A crawler's track wheel turns on two 6204 ball bearings (20 × 47 × 14) on a fixed axle. Three spacers sit on the axle, one between the bearings and one outside each. One piece should serve all three places.
- The axle is 19.95 in diameter.
- Between the bearings, the wheel has a shoulder 24 long that the outer rings are pressed against. The inner rings must stand equally far apart.
- The inner rings' faces are 28.6 across. Do not touch anything outside that.
- Outside each bearing a 28 × 47 × 7 shaft seal runs on the spacer, starting 1 from the bearing.
- An M10 bolt at each end, tightened to 45 N m, clamps spacers and inner rings together.
- Wet manure outside the seals.
- 5,400 a year.

The seals fix the outside at 28 and the wheel's shoulder fixes the length at 24. Using that length in all three places keeps it to one part. The length is held closely, because any difference from the shoulder would load the bearings sideways when the bolts are tightened.

At 45 N m an M10 bolt pulls about 45 / (0.2 × 0.010) = 22.5 kN. The bore is 20.2, an easy slide over the axle. A 6204's inner ring is rounded by about 1 at its bore. With 0.5 chamfers on the spacer's outer edges, the two meet only from 22 to 27 across, on 192 mm², so the clamp makes 117 MPa. Even unhardened S235 would carry that.

S235 tube would leave little to bore out at 5,400 a year, and its outside could be finished smooth for the seal lip, but smooth is not enough. With gritty manure about, a lip needs some 55 HRC under it; S235 is far softer and zinc softer still, so the lip would wear a groove and let manure into the bearings. The spacers are therefore turned from X46Cr13 bar, hardened to 55 HRC, then plunge-ground outside to Ra 0.2 to 0.8 and ground to length. That steel is stainless enough to go without zinc.

The 0.5 chamfers leave the ends 27 across, about as wide as the lip's own bore at rest, so they can't be trusted to lead it on. Each outer spacer therefore goes through its seal before the seal is pressed into the wheel. A tapered plug in the spacer's bore, 28 across where it meets the spacer, leads it in from the seal's closed face and is drawn out on the far side. With the seal already in the wheel, the bearing would leave the plug no way out.

CAD program (FreeCAD, mm):

```python
"""Spacer. X46Cr13, hardened to 55 HRC, then ground outside and to length; no zinc. The sizes are the finished ones."""

import FreeCAD as App
import Part
from FreeCAD import Vector

SPACER_D, SPACER_BORE, SPACER_L, SPACER_EASE = 28, 20.2, 24, 0.5


def tube(bore, outside, start, end):
    base = Vector(0, 0, start)
    outer = Part.makeCylinder(outside / 2, end - start, base)
    return outer.cut(Part.makeCylinder(bore / 2, end - start, base))


part = tube(SPACER_BORE, SPACER_D, -SPACER_L / 2, SPACER_L / 2)
rims = [e for e in part.Edges
        if isinstance(e.Curve, Part.Circle) and abs(e.Curve.Radius - SPACER_D / 2) < 1e-4]
part = part.makeChamfer(SPACER_EASE, rims)

result = part
Part.show(result)
```
